One piece joins a drone's motor unit to the end of its arm. Datum: x outwards along the arm from the rotor axis, z up from the arm's axis.

- Arm tube: 40 mm outside, 3 mm wall, ends at x = 33, with a 4.2 mm hole in each side at x = -28. The unit slides off outwards with its leads, which rise at about x = 21 through an 18 mm wide notch in the tube's top, open to its end.
- Above: a tray at z = 25 on four M4 screws at x = -59 and 40, y = ±12, with a 22 x 20 mm lead window at x = 23.
- Four motor screws with 7 mm heads at x = ±15, y = ±27 are turned from below.
- Outer end, x = 52: a lamp with a 39 mm spigot, held by M3 set screws at x = 44.
- Below: a spray head at z = -38 on M4 screws at (-5.5, -5.5) and (21.5, 5.5).
- Lift 225 N, torque 10 N m about the rotor axis; it must not turn on the tube.
- Spray and fertiliser; 1,800 a year.

Tray above, tube in the middle and spray head below line up along the arm, so one extruded section in 6061-T6 can serve all three: a ring, a 36 mm wide pad and a 20 mm lug. It is sawn to 120 mm, from x = -68 to 52.

The motor screws' heads leave 47 mm between them. The ring is 46 mm, which gives a wall of 3 mm round the tube.

The bore is 40.1 mm up to x = 33. There the 39.2 mm core remains as a shoulder that sets the tube's depth and then takes the lamp's spigot.

A 2 mm slit splits the lug, and three M4 screws close it. Friction alone should not decide where the rotor points, so a set screw on each side at x = -28 keys the tube.

The spray head's threads lie either side of the slit, one in each half of the lug. Window, ramp and side slots are milled.

The model, in CadQuery:

```python
"""Tube clamp."""

import math

import cadquery as cq

ROTOR_R = 975  # centre to rotor axis
CLEAR = {3: 3.4, 4: 4.5, 5: 5.5, 6: 6.6}  # clearance holes
LEAD_IN = 0.5
TUBE_D = 40
TUBE_TO = ROTOR_R + 33
CLAMP_FROM, CLAMP_TO, CLAMP_D = -68, 52, 46
CLAMP_CORE, CLAMP_BORE = 39.2, TUBE_D + 0.1  # as extruded, and as bored to the shoulder on which the tube stops
PAD_W, PAD_Z = 36, 25
LUG_W, LUG_TOP, LUG_Z, SLIT = 20, -25, -38, 2
LUG_RAMP, LUG_SCREWS, LUG_SCREW_Z = 16, (-46, -12, 28), -31
LUG_NOTCH_X, LUG_NOTCH = 38, 6
SIDE_SLOTS, SIDE_SLOT = (-44, 22), (16, 5)
SIDE_HOLES = (-28, 2)  # the first takes the set screw that keys the tube
LENS_SCREW_X = 44
WINDOW_X, WINDOW = 23, (22, 20)  # cable way from the tube into the tray
TRAY_SCREWS = [(x, y) for x in (-59, 40) for y in (-12, 12)]
NOZZLE_X = 8
HEAD_TAP = 8
HEAD_SCREWS = [(-13.5, -5.5), (13.5, 5.5)]


def tube_clamp_body():
    """The extruded ring with its pad and its lug."""
    r, pad, lug = CLAMP_D / 2, PAD_W / 2, LUG_W / 2
    pad_foot = math.sqrt(r**2 - pad**2)
    lug_root = -math.sqrt(r**2 - lug**2)
    length = CLAMP_TO - CLAMP_FROM
    section = cq.Workplane("YZ", origin=(CLAMP_FROM, 0, 0))
    core = section.circle(CLAMP_CORE / 2).extrude(length)
    return (
        section.moveTo(pad, pad_foot)
        .lineTo(pad, PAD_Z)
        .lineTo(-pad, PAD_Z)
        .lineTo(-pad, pad_foot)
        .threePointArc((-r, 0), (-lug, lug_root))
        .lineTo(-lug, LUG_Z)
        .lineTo(lug, LUG_Z)
        .lineTo(lug, lug_root)
        .threePointArc((r, 0), (pad, pad_foot))
        .close()
        .extrude(length)
        .edges("|X")
        .fillet(0.6)
        .cut(core)
    )


def tube_clamp_bore():
    """From the lead-in to the tube's shoulder."""
    r, end = CLAMP_BORE / 2, TUBE_TO - ROTOR_R
    return (
        cq.Workplane("XY")
        .polyline([
            (CLAMP_FROM, 0),
            (CLAMP_FROM, r + 2 * LEAD_IN),
            (CLAMP_FROM + 2 * LEAD_IN, r),
            (end, r),
            (end, 0),
        ])
        .close()
        .revolve(360, (0, 0), (1, 0))
    )


slit = cq.Workplane("XY").box(-2 * CLAMP_FROM, SLIT, -LUG_Z).translate((0, 0, LUG_Z / 2))

# ramp, notch, side slots and plain holes
side_cuts = (
    cq.Workplane("XZ")
    .polyline([(CLAMP_FROM, LUG_TOP), (CLAMP_FROM + LUG_RAMP, LUG_Z), (CLAMP_FROM, LUG_Z)])
    .close()
    .pushPoints([(LUG_NOTCH_X, LUG_Z)])
    .slot2D(2 * (LUG_TOP - LUG_Z), LUG_NOTCH, 90)
    .pushPoints([(x, 0) for x in SIDE_SLOTS])
    .slot2D(*SIDE_SLOT, 90)
    .pushPoints([(SIDE_HOLES[0], 0)])
    .circle(4 / 2)
    .pushPoints([(SIDE_HOLES[1], 0), (LENS_SCREW_X, 0)])
    .circle(3 / 2)
    .pushPoints([(x, LUG_SCREW_Z) for x in LUG_SCREWS])
    .circle(2)
    .extrude(CLAMP_D, both=True)
)
lug_clearance = (
    cq.Workplane("XZ")
    .pushPoints([(x, LUG_SCREW_Z) for x in LUG_SCREWS])
    .circle(CLEAR[4] / 2)
    .extrude(-LUG_W)
)

# cable window and M4 holes in the pad
window = cq.Workplane("XY").center(WINDOW_X, 0).rect(*WINDOW).extrude(PAD_Z).edges("|Z").fillet(4)
tray_holes = cq.Workplane("XY").pushPoints(TRAY_SCREWS).circle(2).extrude(PAD_Z)

# M4 holes for a spray head
head_holes = (
    cq.Workplane("XY", origin=(NOZZLE_X, 0, LUG_Z))
    .pushPoints(HEAD_SCREWS)
    .circle(2)
    .extrude(HEAD_TAP)
)

result = (
    tube_clamp_body()
    .cut(tube_clamp_bore())
    .cut(slit)
    .cut(side_cuts)
    .cut(lug_clearance)
    .cut(window)
    .cut(tray_holes)
    .cut(head_holes)
)
```
